Behind the foot of a robot arm, a box-shaped casting opens to the rear, 176 mm high, 134 mm wide at its foot and 126.5 mm at its top, and this part closes it, holds the arm's main connector, and gives the cables room to turn. Heights count from the foot's underside and widths from the middle: the casting has M4 threads at ±52 mm, 18 and 158 mm up; the connector, centred 44 mm up, has a 40 mm body, a 56 mm square flange that lies outside, and M4 threads 8 mm deep on a 44 mm square, reached from within. A breather with a 12 mm shank, 5 mm long, is glued in and must sit above the wet counter, whose top is 100 mm up and whose cut-out is 136 mm wide and ends 44 mm behind the casting; 24 are built a year.

A deep box with bosses inside, 24 times a year, suits powder printing: PA12 needs no mould, and withstands spilled drinks once painted.

The counter's cut-out sets the depth. At 42 mm the box stays 2 mm clear of it and leaves 37 mm inside for the cables to turn. At 126 × 170 mm it stands 3 mm inside the casting's edge above and below. At the sides the casting's draft leaves almost 4 mm near the foot, but only 0.5 mm near the top.

The side walls are 4 mm and the rear wall 5 mm. The rear wall takes the pull of the plug, matches the breather's shank, and gives an M4 × 12 screw from within 7 mm of the connector's thread.

Four bosses, 15 mm across, carry the fixing screws. Their counterbores go 20 mm deep, so that M4 × 30 screws are long enough and the heads disappear.

The breather's hole lies 128 mm up, 28 mm above the counter. The outer edges are rounded to 6 mm for wiping.

The model, in CadQuery:

```python
"""Connector cover. The origin lies on the arm's axis, level with the foot's underside; x points forward and z up, so the casting's rear face is at x = -160."""

import cadquery as cq

BOX_BACK = -160
BOX_WIDE = 134
BOX_HIGH = 176
BOX_COVER = 42
PLUG_Z = 44
VENT_Z = 128
BOX_SCREWS = [(y, z) for y in (-52, 52) for z in (18, 158)]
CLEAR = {3: 3.4, 4: 4.5, 5: 5.5, 6: 6.6, 8: 9, 10: 11, 12: 13}


def square_of(across, along=None):
    return [(x * across / 2, y * (along or across) / 2) for x in (-1, 1) for y in (-1, 1)]


# The cover's outer face, seen from behind, with z up
outside = cq.Plane(origin=(BOX_BACK - BOX_COVER, 0, 0), xDir=(0, -1, 0), normal=(-1, 0, 0))
wide, high = BOX_WIDE - 8, BOX_HIGH - 6

posts = cq.Workplane(outside).pushPoints(BOX_SCREWS).circle(15 / 2).extrude(-BOX_COVER)
cavity = (
    cq.Workplane(outside)
    .workplane(offset=-5)
    .pushPoints([(0, BOX_HIGH / 2)])
    .rect(wide - 8, high - 8)
    .extrude(-(BOX_COVER - 5))
    .edges("|X")
    .fillet(6)
    .cut(posts)
)

box = (
    cq.Workplane(outside)
    .pushPoints([(0, BOX_HIGH / 2)])
    .rect(wide, high)
    .extrude(-BOX_COVER)
    .edges("|X")
    .fillet(10)
    .faces("<X")
    .edges()
    .fillet(6)
    .cut(cavity)
)

result = (
    box.pushPoints(BOX_SCREWS)
    .cboreHole(CLEAR[4], 8, BOX_COVER - 22)
    .pushPoints([(0, PLUG_Z)])
    .hole(40.4)
    .pushPoints([(0, VENT_Z)])
    .hole(12.4)
    .pushPoints([(u, v + PLUG_Z) for u, v in square_of(44)])
    .hole(CLEAR[4])
)
```
